The front end of a boat's drive bracket needs a small block that joins its two side plates to the deck. Datum is the deck's surface at the deck bolt's axis.

The side plates' inner faces are at ±25.5 mm. Each plate is 5 mm thick and has a 5.5 mm hole, 10 mm above the deck and in line with the bolt. The deck bolt is M6, vertical, and goes into a nut fixed under the deck; a thick washer, 17 mm across, lies under its head. Since the deck is bonded on by hand, that nut may be about 1 mm off in any direction. A hard knock on the drive presses the block down with up to 1.4 kN, and full thrust lifts it with about 320 N. Salt water, 40 a year.

Two side plates, one deck bolt and some scatter: a plain piece of square bar answers all three. I saw it from 20 mm square 6061-T6 to 51 mm, which fills the space between the plates. The stock's own faces serve as they are, and the bar's half height puts the side holes at 10 mm.

Each end has an M5 thread 13 mm deep. A 16 mm screw through the 5 mm plate enters 11 mm, over twice its diameter, which suits aluminium. Drilled to its point, each hole ends about 4 mm short of the vertical bore, so the threads stay separate.

The vertical bore is 9 mm for an M6 bolt. That gives 1.5 mm of play all round for the deck's scatter. The 17 mm washer still bears on a 4 mm ring, about 160 mm², so the 320 N lift presses with only 2 MPa. Paint protects its faces from salt water. The M5 threads stay bare, and wet stainless screws would eat into the aluminium and seize there, so they go in with thread-locker all along the thread, which keeps the water out.

CAD program (FreeCAD, mm):

```python
"""Bracket foot."""

from math import radians, tan
import FreeCAD as App
import Part
from FreeCAD import Vector

MOUNT_PLAY = 2.4
FOOT_SIDE = 20
CHEEK_TAP = 13
CHEEK_GAP = 51
PITCH = {3: 0.5, 4: 0.7, 5: 0.8, 6: 1, 8: 1.25}
CLEAR = {3: 3.4, 4: 4.5, 5: 5.5, 6: 6.6, 8: 9}


def tand(angle):
    return tan(radians(angle))


def drill_point(d):
    return d / 2 / tand(59)


def tapped(d, depth):
    """A blind tapped hole down from z = 0, drilled three pitches deeper than its thread."""
    core, floor = d - PITCH[d], -depth - 3 * PITCH[d]
    down = Vector(0, 0, -1)
    thread = Part.makeCylinder(d / 2, depth, Vector(0, 0, 0), down)
    drill = Part.makeCylinder(core / 2, -depth - floor, Vector(0, 0, -depth), down)
    point = Part.makeCone(core / 2, 0, drill_point(core), Vector(0, 0, floor), down)
    return thread.multiFuse([drill, point]).removeSplitter()


def facing(origin, way):
    """A place whose Z points this way."""
    return App.Placement(Vector(*origin), App.Rotation(Vector(0, 0, 1), Vector(*way)))


def side_places(points, z):
    """Places on both ends of a bar that spans the cheeks along X."""
    return [facing((side * CHEEK_GAP / 2, y, z), (side, 0, 0)) for side in (1, -1) for y in points]


foot = Part.makeBox(CHEEK_GAP, FOOT_SIDE, FOOT_SIDE, Vector(-CHEEK_GAP / 2, -FOOT_SIDE / 2, 0))
foot = foot.cut(Part.makeCylinder((CLEAR[6] + MOUNT_PLAY) / 2, FOOT_SIDE + 2, Vector(0, 0, -1)))
for place in side_places((0,), FOOT_SIDE / 2):
    foot = foot.cut(tapped(5, CHEEK_TAP).transformed(place.toMatrix()))

result = foot
Part.show(result)
```
